- Drags over the soil behind a hoe blade and smooths what the blade has loosened.
- Bolts to the left face of the blade's upright plate, by two M10 bolts 40 mm apart on a level line, 180 mm above the soil.
- Its tail should touch the soil 600 to 700 mm behind those bolts, and lie left of the plate.
- It must ride over clods 50 mm high and come back by itself.
- Constant rubbing on sandy soil.
- 150 a year.

It has to be a spring and a wearing part in one, without a hinge to clog. A long tongue of 4.76 mm wear steel does that. It is 36 mm wide and runs free for 620 mm, so a 50 mm clod lifts it with about 43 N and 195 MPa. Mild steel would be close to taking a set there; this grade is far from it. Those 195 MPa act just where the tongue's inner edge meets the foot. A sharp corner there would at least double them locally, and clod after clod could start a crack, so the blank has a radius of 10 mm in that corner.

An 80 mm long tab stands against the blade. A fold of 12 mm inside radius turns its foot outward, and the tongue runs back from that, 28 mm out from the mounting face, so that the 10 mm radius, too, ends clear of the bend. The whole strip slopes down at 12 degrees: 660 mm of length drops 137 mm, and the 45 mm step of the fold brings the tail to the soil.

The bolts lie level, so the two 11 mm holes are cut at 12 degrees to the strip. One laser-cut blank and one bend make it.

The part in build123d (millimetres):

```python
"""Trailing strip, drawn with its tongue level; on the blade it is turned 12 degrees about x, tail down, which brings the bolts level.

The origin lies on the mounting face, midway between the bolts; x runs to the right, y forward, z up.
"""

import math
from build123d import *

sin = lambda a: math.sin(math.radians(a))
cos = lambda a: math.cos(math.radians(a))
T5 = 4.76
CLEAR = {3: 3.4, 5: 5.5, 6: 6.6, 8: 9, 10: 11, 12: 13.5, 16: 17.5, 20: 22}  # clearance holes
KNIFE_R = 12
SPARE_PITCH = 40
STRIP_SLOPE = 12
STRIP_LENGTH = 660
STRIP_DROP = 45


def rounded(*corners):
    """A polygon; a corner's third number is its radius."""
    with BuildSketch() as shape:
        Polygon(*[c[:2] for c in corners], align=None)
        for c in corners:
            if len(c) > 2:
                fillet(shape.vertices().sort_by_distance((c[0], c[1], 0))[0], c[2])
    return shape.sketch


def folded(t, radius, *points):
    """The section of a sheet or bar, bent along its middle line."""
    with BuildSketch() as shape:
        with BuildLine():
            FilletPolyline(*points, radius=radius + t / 2)
        trace(line_width=t)
    return shape.sketch.clean()


def sweep_section(plane, section, start, end, mode=Mode.ADD):
    """Extrudes a section along the plane's normal, from start to end."""
    extrude(plane.offset(start) * section, end - start, dir=plane.z_dir, mode=mode)


def drill(plane, d, *points, depth=None):
    """Holes along the plane's normal: right through, or so deep under the plane."""
    with BuildSketch() as circles:
        with Locations(*points):
            Circle(d / 2)
    sweep_section(plane, circles.sketch, -(depth or 1000), 0 if depth else 1000, Mode.SUBTRACT)


with BuildPart() as strip:
    sweep_section(Plane.XZ, folded(T5, KNIFE_R, (-T5 / 2, 26), (-T5 / 2, T5 / 2 - STRIP_DROP), (-64, T5 / 2 - STRIP_DROP)), -40, 40)
    # The tongue leaves the foot in a radius, against cracks, which ends short of the bend
    sweep_section(Plane.XY, rounded((-64, 0), (-64, -STRIP_LENGTH, 8), (-28, -STRIP_LENGTH, 8), (-28, -40, 10), (-17, -40), (-17, 0)), -STRIP_DROP, T5 - STRIP_DROP)
    drill(Plane.YZ, CLEAR[10], *[(s * SPARE_PITCH / 2 * cos(STRIP_SLOPE), -s * SPARE_PITCH / 2 * sin(STRIP_SLOPE)) for s in (-1, 1)])

result = strip.part
```
